A wind turbine's head turns freely on this upright post. Datum: the mast's top face; heights in mm.

- A 25 mm thick flange with a 110.2 bore stands on the datum and joins the post to the mast. The post also reaches 8 below, into a 110.5 bore.
- Lower bearing: bore 100, width 24, from height 45. It carries the head's 320 kg.
- Upper bearing: bore 70, width 24, from height 256, held by an M70 x 2 lock nut 18 wide.
- A slip-ring unit with a 46.05 bore, 119 deep, drops on from above and rests at height 302.
- A 15 mm cable runs up the middle, held at the bottom by an M25 x 1.5 gland with 8 of thread.

Worst load: 4 kN sideways at height 400, plus 3 kN m. Outdoors under a cover; 300 a year.

Bending stress is highest at the lower bearing, where the moment is 4 kN x 0.355 m + 3 kN m = 4.4 kN m. The thinnest section there is the 99.4 mm grinding relief, which sees about 46 MPa. S355 carries that easily and welds well to the flange.

The diameters only step down toward the top: 110, 100, 70 and 46 mm. Bearings, nut and slip rings can all go on from above, and the post turns from one bar. Below the upper bearing a taper narrows to an 80 mm shoulder, which supports the inner ring without touching the seal.

The 22 mm bore is gun drilled and gives the cable 7 mm of room for pulling through. Its upper mouth is opened out so that no edge cuts the jacket. The gland's thread is 12 mm deep at the foot. The 118 mm stem stops 1 mm short of the slip-ring unit's roof, so the unit rests on its shoulder.

The bearing seats are ground after the flange is welded on, since the weld's heat would move them.

The model, in OpenSCAD:

```openscad
// Yaw shaft. z = 0 lies 400 above the mast's top face, which is at z = -NECK_H.

$fn = 192;

NECK_H = 400;
YAW_PILOT_D = 110;
YAW_PILOT = 8;
YAW_LOW = -355;
YAW_HIGH = -144;
STEM_Z = -98;
STEM_D = 46;
STEM_H = 118;
CABLE_BORE = 22;
LOWER_YAW_BEARING = [100, 150, 24];  // 6020: bore, outside, width
UPPER_YAW_BEARING = [70, 125, 24];   // 6214
YAW_SHOULDER_D = 80;
YAW_TAPER_L = 40;
SHAFT_FIT = 0.02;
RELIEF = [1.5, 4];  // depth and width, for the M70 x 2 thread
GLAND_D = 25;
GLAND_THREAD = 12;
YAW_NUT_Z = YAW_HIGH + UPPER_YAW_BEARING[2];
eps = 0.01;

// An outside thread as [radius, z]: from the shoulder up, the relief, and the thread to its chamfered tip.
function threaded_end(d, shoulder, tip) =
    let (r = d / 2, depth = RELIEF[0], far = shoulder + RELIEF[1])
    [[r - depth, shoulder], [r - depth, far], [r, far], [r, tip - depth], [r - depth, tip]];

// The grinding wheel's run-out between a shoulder and the seat above it.
function undercut(r, shoulder) =
    [[r - 0.3, shoulder], [r - 0.3, shoulder + 3], [r, shoulder + 3]];

foot = -NECK_H - YAW_PILOT;
top = STEM_Z + STEM_H;
pilot = YAW_PILOT_D / 2;
stem = STEM_D / 2;
bore = CABLE_BORE / 2;
low = (LOWER_YAW_BEARING[0] + SHAFT_FIT) / 2;
high = (UPPER_YAW_BEARING[0] + SHAFT_FIT) / 2;
seat = YAW_LOW + LOWER_YAW_BEARING[2] + 2;

difference() {
    rotate_extrude()
        polygon(concat(
            [[bore, foot], [pilot - 2, foot], [pilot, foot + 2], [pilot, YAW_LOW]],
            undercut(low, YAW_LOW),
            [[low, seat], [low - 1, seat + 3],
             [low - 1, YAW_HIGH - YAW_TAPER_L], [YAW_SHOULDER_D / 2, YAW_HIGH]],
            undercut(high, YAW_HIGH),
            [[high, YAW_NUT_Z - 2]],
            threaded_end(UPPER_YAW_BEARING[0], YAW_NUT_Z - 2, STEM_Z),
            [[stem, STEM_Z], [stem, top - 1], [stem - 1, top],
             [bore + 2, top], [bore, top - 3.5]]
        ));

    // gland M25 x 1.5
    translate([0, 0, foot - eps])
        cylinder(d = GLAND_D, h = GLAND_THREAD + eps);
}
```
